This piece carries a boat fishing reel on the rod. Take as datum the crown of the rod seat, midway along the piece, with x along the rod.

The seat is 20 mm across. Two screw hoods clamp the ends; they accept 60 to 65 mm overall length, and tips up to 17 mm wide and about 1.5 mm thick.

Above, two flat bars cross the rod at x = ±7.84 mm. Each is 8 mm wide along x, and their undersides lie 5.5 mm above the crown. Each has two 2.6 mm through holes at y = ±3.75 mm, countersunk on the far side, where the spool passes close by and nothing may stand proud.

The spool's axis is 36.8 mm above the crown and takes 150 N along the rod, without permanent set. The piece is exposed to salt spray and is in plain view. We need 20,000 a year.

The 150 N tips the reel with 150 × 36.8 = 5,500 N mm, so hoods about 60 mm apart hold each end with some 92 N. A flat strip 1.5 mm thick would flex under that, and it would leave no room below the bars for a fastening.

I press the piece from 1.5 mm cartridge brass. The tips follow a 10 mm radius and lie on the seat. The middle rises 4 mm, which with the sheet's thickness reaches the bars, and its sides turn down into skirts. That makes a stiff channel where the bending is greatest. The skirts end 2.9 mm below the crown and stay clear of the seat.

Four 2.6 mm holes take 2.5 mm countersunk rivets. They lie flush above, and their formed heads, 1 mm high, sit in the hollow below.

The plan is 65 mm long and narrows from 20 mm in the middle to under 14 mm at the tips. The sheet is blanked, pressed, then trimmed and pierced, so that forming can't pull the holes out of place, and chromed against salt.

CAD program (FreeCAD, mm):

```python
"""Foot."""

from math import cos, radians, sin

import FreeCAD as App
import Part
from FreeCAD import Vector


def spot(radius, angle):
    return radius * cos(radians(angle)), radius * sin(radians(angle))


BOLT_R = 30.3
BAR_ANGLES = (255, 285)
BAR_X = spot(BOLT_R, BAR_ANGLES[-1])[0]
RIVET_HOLE = 2.6
RIVET_PITCH = 7.5
FOOT_L, FOOT_T, SEAT_R, FOOT_RISE, FOOT_SKIRT = 65, 1.5, 10, 4, 2.9
FOOT_ROWS = [(35, 0, 0.2, SEAT_R, 28), (28, 0, 0.2, SEAT_R, 31), (12, FOOT_RISE, 6, 2, 85)]  # x; underside: height, half flat, radius, its angle
FOOT_PLAN = [(FOOT_L / 2, 6.4), (28, 6.8), (12, 10)]
RIVETS = [(x, y) for x in (-BAR_X, BAR_X) for y in (-RIVET_PITCH / 2, RIVET_PITCH / 2)]


def saddle_side(z, flat, radius, angle, out):
    """Half of the foot's section, out from its underside: ends of the flat, the shoulder and the skirt, with the shoulder's middle."""
    points = []
    for a in (0, angle / 2, angle):
        dx, dy = spot(radius + out, 90 - a)
        points.append((flat + dx, z - radius + dy))
    dx, dy = spot(6, -angle)
    return points + [(points[-1][0] + dx, points[-1][1] + dy)]


def saddle(inner, outer):
    """The foot's form along X between two distances from its underside."""
    sections = []
    for x, *row in [(-x, *row) for x, *row in FOOT_ROWS] + FOOT_ROWS[::-1]:
        a, b, c, d = [Vector(x, py, pz) for py, pz in saddle_side(*row, inner)]
        e, f, g, h = [Vector(x, py, pz) for py, pz in saddle_side(*row, outer)]
        (la, lb, lc, ld), (le, lf, lg, lh) = [
            [Vector(x, -p.y, p.z) for p in side] for side in ((a, b, c, d), (e, f, g, h))
        ]
        section = [
            Part.Arc(a, b, c),
            Part.LineSegment(c, d),
            Part.LineSegment(d, h),
            Part.LineSegment(h, g),
            Part.Arc(g, f, e),
            Part.LineSegment(e, le),
            Part.Arc(le, lf, lg),
            Part.LineSegment(lg, lh),
            Part.LineSegment(lh, ld),
            Part.LineSegment(ld, lc),
            Part.Arc(lc, lb, la),
            Part.LineSegment(la, a),
        ]
        sections.append(Part.Wire([curve.toShape() for curve in section]))
    return Part.makeLoft(sections, True, True)


side = FOOT_PLAN + [(-x, y) for x, y in FOOT_PLAN[::-1]]
corners = [Vector(x, y, -FOOT_SKIRT) for x, y in side + [(x, -y) for x, y in side[::-1]]]
outline = Part.Face(Part.makePolygon(corners + corners[:1])).extrude(Vector(0, 0, 10))
end_edges = [
    edge
    for edge in outline.Edges
    if all(abs(abs(v.X) - FOOT_L / 2) < 1e-6 for v in edge.Vertexes)
    and abs(edge.Vertexes[0].Z - edge.Vertexes[-1].Z) > 1
]
outline = outline.makeFillet(1.5, end_edges)
rivet_holes = [Part.makeCylinder(RIVET_HOLE / 2, 10, Vector(x, y, 0)) for x, y in RIVETS]

foot = saddle(0, FOOT_T).common(outline).cut(rivet_holes).removeSplitter()

result = foot
Part.show(result)
```
